- Carries a servo motor with gearbox, 5 kg, under a machine table, and lets its toothed belt be tensioned.
- Datum: the gearbox axis, horizontal, and the gearbox's mounting face.
- Gearbox: round body 79 mm across, spigot 60 across and 3 high, four M6 threads 12 deep on a 70 circle at 45°.
- Behind the mounting face, the belt pulley begins at 17 mm; it is 66 across its flanges.
- Two vertical steel straps, 30 wide and 10 thick, hang from the table with their middles 55 mm left and right of the axis. Their front faces are 8 mm behind the mounting face. With the axis in mid-travel, each strap ends 55 mm below it and has two M8 threads right through, 35 mm above and below it.
- The belt runs almost straight up. It transmits 22 N m, with peaks of 66 N m, on a pitch radius of 30.6 mm.
- The axis must move at least 10 mm up and down in all.
- 120 a year.

At the peak the belt pulls with 66/0.0306 = 2,160 N, besides its pretension, and the plate must hold that while staying adjustable. It is S235, 8 mm thick, which fills the space between gearbox and straps. The gearbox screws have heads 6 high on the back, so they end at 14 mm, 3 mm short of the pulley.

The outline is laser-cut, 140 x 110. The 60 mm register is bored and the four 6.6 holes are drilled in the same set-up, so the gearbox sits true.

Four upright slots, 9 wide with 12 mm of travel, take M8 screws into the straps at 55 mm to each side and 35 above and below the axis. Their 16 mm washers clear the gearbox body by 14 mm or more over the whole travel. Four M8 screws at about 15 kN each hold 4 x 15 x 0.15 = 9 kN by friction, four times the peak pull.

The part in CadQuery (millimetres):

```python
"""Servo plate. Z is the gearbox's horizontal axis, from its mounting face toward the pulley; Y is vertical."""

import cadquery as cq

CLEAR = {3: 3.4, 4: 4.5, 5: 5.5, 6: 6.6, 8: 9, 10: 11}  # ISO 273
SERVO_PLATE_Y, SERVO_PLATE_SIZE, SERVO_SLOTS = (68, 76), (140, 110), (110, 70)
GEARBOX_SPIGOT = 60
GEARBOX_SCREWS = 70
SERVO_TAKE_UP = 12

SERVO_PLATE_T = SERVO_PLATE_Y[1] - SERVO_PLATE_Y[0]

result = (
    cq.Workplane("XY")
    .box(*SERVO_PLATE_SIZE, SERVO_PLATE_T, centered=(True, True, False))
    .edges("|Z")
    .fillet(5)
    .faces(">Z")
    .workplane(origin=(0, 0, 0))
    .hole(GEARBOX_SPIGOT)  # planetary 80 mount
    .polarArray(GEARBOX_SCREWS / 2, 45, 360, 4)
    .hole(CLEAR[6])
    .rarray(*SERVO_SLOTS, 2, 2)
    .slot2D(SERVO_TAKE_UP + CLEAR[8], CLEAR[8], 90)
    .cutThruAll()
)
```
